Needed: the closing side of a small upright drive cage in a server case, 4,000 a year. Datum: x = 0 at the face the drive is screwed to, positive toward the case's side wall; y = 0 at the cage's middle; z = 0 under the case's 1 mm floor.

The cage's two end walls have outer faces at y = ±67 and stop at x = -1. They have 3.4 mm holes at x = -5.2, z = 17, 46 and 114. The cage's top is at z = 122.

A 3.5-inch drive of about 7 N stands against this side. Its holes are 95.25 apart in y, in rows at z = 114.5, 70 and 38.3, and it needs some adjustment in height.

The cage slides along y onto studs. This part must then lock it to an M3 standoff whose top is at z = 6, at x = 1, y = -74, with a screwdriver from above. Keep within x = 13.

Galvanised 1.0 mm sheet, turret-punched and folded, matches the rest of a riveted cage and needs no tool of its own.

The face is 136 long. Its two ends fold round the end walls and are riveted through the six given holes, countersunk so that the heads lie flush. A lip at the top, turned toward the side wall, stiffens the free edge between the ends. It reaches x = 5.

Six slots, 3.8 wide and 6.5 long, run upright, so the drive can be shifted in height before its screws are tightened.

The lock is a foot in the same sheet. The lower corner near the standoff is cut away up to z = 13, and a tab 10 wide folds outward at z = 6, level with the standoff's top. From there it turns forward past the end of the cage, where its 3.6 mm hole lies over the standoff. The screw head is 3 mm clear of the end flange, so a screwdriver reaches it straight from above.

The model, in FreeCAD:

```python
"""Cage back. The brief's x = 0, y = 0 lies at x = 204, y = 205 here; z is the same."""

import math

import FreeCAD as App
import Part
from FreeCAD import Vector

T = 1  # sheet thickness and inside bend radius
H, R = T / 2, 2 * T  # from a face to the sheet's middle; outside bend radius
HOLE = 3.4  # for the rivets
RIVET_SINK = (5.8, 120, HOLE)
DRIVE_35 = (95.25, 44.45, 76.2)
CAGE_X, CAGE_Y, CAGE_HALF, CAGE_TOP, CAGE_LIP, PLINTH = (137, 205), 205, 67, 122, 4, 29
CAGE_LOCK = (CAGE_X[1], 131)  # slid forward, it is locked by one screw from above
TRAY_STANDOFF = 6
CAGE_END_RIVETS = [(CAGE_X[1] - 6.2, z) for z in (17, 46, 114)]


def fillet(shape, radius, middles):
    """Round the straight edges that have their middles at these points."""
    edges = [
        e for e in shape.Edges
        if any(e.CenterOfMass.distanceToPoint(m) < 1e-4 for m in middles)
    ]
    return shape.makeFillet(radius, edges)


def angle(y, points, inner, outer):
    """Sheet with one bend, from its outline in x and z, over a span of y."""
    middle = sum(y) / 2
    outline = Part.makePolygon([Vector(px, y[0], pz) for px, pz in points + points[:1]])
    sheet = Part.Face(outline).extrude(Vector(0, y[1] - y[0], 0))
    sheet = fillet(sheet, T, [Vector(inner[0], middle, inner[1])])
    return fillet(sheet, R, [Vector(outer[0], middle, outer[1])])


def slot(x, y, z, length, width, depth):
    """Upright slot centred on y and z, cut from x along +x."""
    r, s = width / 2, (length - width) / 2
    a, b = Vector(x, y - r, z + s), Vector(x, y + r, z + s)
    c, d = Vector(x, y + r, z - s), Vector(x, y - r, z - s)
    outline = Part.Wire([
        Part.Arc(a, Vector(x, y, z + s + r), b).toShape(),
        Part.LineSegment(b, c).toShape(),
        Part.Arc(c, Vector(x, y, z - s - r), d).toShape(),
        Part.LineSegment(d, a).toShape(),
    ])
    return Part.Face(outline).extrude(Vector(depth, 0, 0))


outside, inside = CAGE_X[1], CAGE_X[1] - T
ends = (CAGE_Y - CAGE_HALF - T, CAGE_Y + CAGE_HALF + T)

# the back with its two end flanges
height = CAGE_TOP - R - T
back = Part.makeBox(11, ends[1] - ends[0], height, Vector(outside - 11, ends[0], T))
back = fillet(back, R, [Vector(outside, end, T + height / 2) for end in ends])
room = Part.makeBox(11 - T, 2 * CAGE_HALF, height, Vector(outside - 11, ends[0] + T, T))
room = fillet(room, T, [Vector(inside, end, T + height / 2) for end in (ends[0] + T, ends[1] - T)])
back = back.cut(room)

# the lip along the top
lip = angle(
    (ends[0] + R + T, ends[1] - R - T),
    [
        (inside, PLINTH), (outside, PLINTH), (outside, CAGE_TOP - T),
        (outside + CAGE_LIP, CAGE_TOP - T), (outside + CAGE_LIP, CAGE_TOP), (inside, CAGE_TOP),
    ],
    inner=(outside, CAGE_TOP - T),
    outer=(inside, CAGE_TOP),
)
back = back.fuse(lip).removeSplitter()

# the foot that locks the cage
(x, y), seat = CAGE_LOCK, TRAY_STANDOFF + H
back = back.cut(
    Part.makeBox(11, y + 22 - ends[0], 2 * seat - T, Vector(outside - 11, ends[0], T))
)
bracket = angle(
    (y + 8, y + 18),
    [
        (inside, 2 * seat), (outside, 2 * seat), (outside, seat + H),
        (x + 9, seat + H), (x + 9, seat - H), (inside, seat - H),
    ],
    inner=(outside, seat + H),
    outer=(inside, seat - H),
)
points = [(x + R, y + 8), (x + R, y + 4), (x - 3, y + 4), (x - 3, y - 4), (x + 9, y - 4), (x + 9, y + 8)]
outline = Part.makePolygon([Vector(px, py, TRAY_STANDOFF) for px, py in points + points[:1]])
foot = Part.Face(outline).extrude(Vector(0, 0, T))
foot = foot.cut(Part.makeCylinder(3.6 / 2, T, Vector(x, y, TRAY_STANDOFF)))
back = back.fuse(bracket).fuse(foot).removeSplitter()

# drive slots
for s in (-1, 1):
    for drop in (0, *DRIVE_35[1:]):
        back = back.cut(
            slot(outside - H - T, CAGE_Y + s * DRIVE_35[0] / 2, 114.5 - drop, 6.5, 3.8, 2 * T)
        )

# countersunk rivet holes in the end flanges
sink, sink_angle, hole = RIVET_SINK
sink_depth = sink / 2 / math.tan(math.radians(sink_angle / 2))
for end, inward in ((ends[0], Vector(0, 1, 0)), (ends[1], Vector(0, -1, 0))):
    for x, z in CAGE_END_RIVETS:
        centre = Vector(x, end, z)
        back = back.cut(Part.makeCylinder(hole / 2, T, centre, inward))
        back = back.cut(Part.makeCone(sink / 2, 0, sink_depth, centre, inward))

result = back
Part.show(result)
```
